Please design the decorative centre of our robot vacuum's turret, the first thing a customer sees on opening the box. It lies in a round recess, 73.3 mm in diameter, in the turret's flat plastic roof. The roof is 2.6 mm thick. I'll cut the recess to your part's thickness so that the top is flush, but at least 1.8 mm of roof must remain under it.

It carries no load beyond a cleaning cloth and the odd scrape under a sofa. It should catch the light and stand out from the black plastic round it, stay flat and not scratch easily. Nothing may show on its face that holds it. We need 60,000 a year.

A part that must shine, stay flat and resist scratches at this thickness is best in metal. I take aluminium 5052-H32, blanked from strip, given a spun finish and anodised.

The disc is 73 mm across, which leaves an even gap of 0.15 mm in the 73.3 mm recess. It is 0.61 mm thick, and the adhesive under it needs room too, or the disc stands proud. With a film of 0.05 mm, please cut the recess 0.66 mm deep. That leaves 1.94 mm of roof, above the 1.8 asked for. It weighs π/4 × 73² × 0.61 mm³ × 2.7 g/cm³ = 6.9 g.

There are no holes, tabs or bends. The plain back offers 4,185 mm² for adhesive, so nothing shows on the face, and one blanking stroke makes the whole outline.

The model, in CadQuery:

```python
"""Cap disc."""

import cadquery as cq

CAP_D, CAP_T = 73, 0.61

result = cq.Workplane("XY").circle(CAP_D / 2).extrude(CAP_T)
```
